A dispenser's removable stage slides onto a carrier, where a sprung pin must latch it without play or tools.

Datum: carrier's top face on the pin's axis; z up, mm.

- Guide: a bush of 4.0 bore from z 0 to -10.
- Spring: 8.5 outside, between the bush's flange at z -4 and a loose washer, 9 x 4.3 x 0.8, whose upper face is at z -12. It must pull the pin down with 9 N.
- Stage: 2 thick, lying on the carrier. Its notch has a lead-in vee, a throat 4.8 wide, and behind that two flanks at 45° to the travel, 4.2 from the axis. The pin must press on these flanks.
- The user pushes the stage in with up to 16 N.
- The deck lies at z -16; the plate's edge is 11 from the axis.
- The housing's lip has its underside at z 5. It ends 8 behind the axis where the stage is changed; in use the carrier also runs 4.5 further back, under the lip.
- Spills of buffer and 70% ethanol.
- 300 a year.

One downward spring has to do two jobs: catch the stage and draw it home. A 45° cone does both. It widens from 5.4 to 10.4 mm in diameter and meets the flanks' upper edges at 8.4 mm. The 9 N pull then becomes 9 x 0.71 = 6.4 N towards home, less friction. The cone's base hangs 0.5 mm above the bush, so the pin can sink further as the faces wear.

On the way in, the throat lifts the cone by 1.5 mm, until only the stem is left in it. At 3.95 mm this passes the 4.8 mm throat and runs in the bush with 0.05 mm of play. A push of 16 N, 2 mm above the bush, bends it, and so does the 9 N pull, which the cone meets 3 mm off the axis: (16 x 2 + 9 x 3) / 6.05 = 9.8 MPa.

While the pin is lifted, its head reaches z 5.5, but stands 1 mm in front of the housing's lip. Once latched, the head ends at z 4 and passes 1 mm under the lip.

A groove 3.2 mm in diameter takes the clip under the washer. The pin is turned from 303, a stainless steel that cuts freely.

The part in build123d (millimetres):

```python
"""Plunger."""

from build123d import *

RUN = 0.05
CARRIER_T = 3
STAGE_T = 2
PLUNGER_D = 4
PLUNGER_SEAT = 4.2
PLUNGER_SPRING_L = 8
PLUNGER_FLANGE = (9, 1)
PLAIN_WASHER = (9, 4.3, 0.8)
CUT = Mode.SUBTRACT


def span(a0, a1, b0, b1, r=0, mode=Mode.ADD):
    """A rectangle between limits, in the open sketch."""
    with Locations(((a0 + a1) / 2, (b0 + b1) / 2)):
        if r:
            RectangleRounded(abs(a1 - a0), abs(b1 - b0), r, mode=mode)
        else:
            Rectangle(abs(a1 - a0), abs(b1 - b0), mode=mode)


PLUNGER_SPRING_Z = -CARRIER_T - PLUNGER_FLANGE[1] - PLUNGER_SPRING_L
CLIP_Z = PLUNGER_SPRING_Z - PLAIN_WASHER[2]
CLIP_GROOVE, STEM_R = (CLIP_Z - 0.35, 0.7, 1.6), (PLUNGER_D - RUN) / 2  # for a DIN 6799 3.2 clip
PLUNGER = [(1.7, CLIP_Z - 1.9), (STEM_R, CLIP_Z - 1.6), (STEM_R, 0.5), (PLUNGER_SEAT - 1.5, 0.5), (PLUNGER_SEAT + 1, STAGE_T + 1), (7, STAGE_T + 1), (7, STAGE_T + 2)]
profile = PLUNGER
grooves = [CLIP_GROOVE]

with BuildPart() as p:
    with BuildSketch(Plane.XZ):
        Polygon((0, profile[0][1]), *profile, (0, profile[-1][1]), align=None)
        for z, width, r in grooves:
            span(r, r + 2, z - width / 2, z + width / 2, mode=CUT)
    revolve(axis=Axis.Z)

result = p.part
```
